- As a label leaves the printer, air from this tube lifts it onto a suction pad.
- Datum: the rear face of the tube's holder, which is 8 mm thick with an 8.1 mm hole and a set screw. The tube can be turned in it to aim.
- The air hose's M5 fitting is at the rear.
- Target: a row of suction holes parallel to the tube, 12.6 mm from its axis. The row is 36 mm long, with its middle 52.5 mm forward of the datum. The air should land evenly about that middle.
- The pad swings past within 6 mm of the tube's axis.
- Air at about 2 bar behind the jets.
- Load: a 10 N knock at the free end.
- Paper dust and daily wiping. 200 a year.

The pad passes 6 mm from the axis, so an 8 mm tube keeps 2 mm clear. I turn it from stainless 304, passivated, which stands wiping without a coating that could clog the jets.

Three 1 mm jets have 2.4 mm² together, against 12.6 mm² for the 4 mm bore, so all three get nearly the same pressure. They start 33, 43 and 53 mm from the rear and lean 45° forward. Over the 9.1 mm to the row they move forward as much, and land at about 42, 52 and 62 mm. The tube can therefore end at 61 mm.

A drill would wander on a slanting start. Each jet therefore begins in a turned groove, 1 mm deep, whose 45° flank is square to the drill. The thinnest wall left is 0.9 mm, and a 10 N knock gives about 16 MPa at the first groove.

Both ends are tapped M5: the rear for the fitting, the front for a plug, so the bore can be drilled through and cleaned.

CAD program (FreeCAD, mm):

```python
"""Blow tube."""

import math
import FreeCAD as App
import Part
from FreeCAD import Vector

PZ = Vector(0, 0, 1)
NZ = Vector(0, 0, -1)
PITCH = {2: 0.4, 3: 0.5, 4: 0.7, 5: 0.8, 6: 1}
LEAD_IN = 0.4
BLOW_D = 8
BLOW_BORE = 4
BLOW_L = 61
BLOW_THREAD = 6.5
JETS = [33 + 10 * k for k in range(3)]
JET_D = 1
JET_SLANT = 45
JET_GROOVE, JET_RAMP = 1, 25  # each jet leaves square to the flank of a turned groove
JET_R = (BLOW_D - JET_GROOVE) / 2
JET_WAY = Vector(math.cos(math.radians(JET_SLANT)), 0, math.sin(math.radians(JET_SLANT)))


def rod(d, z0, z1):
    """A cylinder along z."""
    return Part.makeCylinder(d / 2, abs(z1 - z0), Vector(0, 0, min(z0, z1)))


def tapped(point, way, d, depth):
    """Blind thread, whose core hole runs three pitches deeper."""
    thread = Part.makeCylinder(d / 2, depth, point, way)
    core = Part.makeCylinder((d - PITCH[d]) / 2, depth + 3 * PITCH[d], point, way)
    return [thread, core]


def jet_groove(z):
    """Corners of a jet groove, from the plug's side: ramp, root, flank."""
    flank, ramp = JET_GROOVE * math.tan(math.radians(JET_SLANT)), JET_GROOVE / math.tan(math.radians(JET_RAMP))
    return [
        Vector(BLOW_D / 2, 0, z + flank / 2 + ramp),
        Vector(BLOW_D / 2 - JET_GROOVE, 0, z + flank / 2),
        Vector(BLOW_D / 2, 0, z - flank / 2),
    ]


tube = rod(BLOW_D, 0, BLOW_L)
tube = tube.makeChamfer(LEAD_IN, [e for e in tube.Edges if isinstance(e.Curve, Part.Circle)])
tube = tube.cut(rod(BLOW_BORE, 0, BLOW_L))
for tool in tapped(Vector(0, 0, 0), PZ, 5, BLOW_THREAD) + tapped(Vector(0, 0, BLOW_L), NZ, 5, BLOW_THREAD):
    tube = tube.cut(tool)

for z in JETS:
    corners = jet_groove(z)
    profile = Part.Face(Part.makePolygon(corners + corners[:1]))
    tube = tube.cut(profile.revolve(Vector(0, 0, 0), PZ, 360))

# the jets start inside the bore and run out past the flank
for z in JETS:
    start = Vector(JET_R, 0, z) - JET_WAY * (BLOW_D / 2)
    tube = tube.cut(Part.makeCylinder(JET_D / 2, BLOW_D / 2 + JET_GROOVE, start, JET_WAY))

result = tube.removeSplitter()
Part.show(result)
```
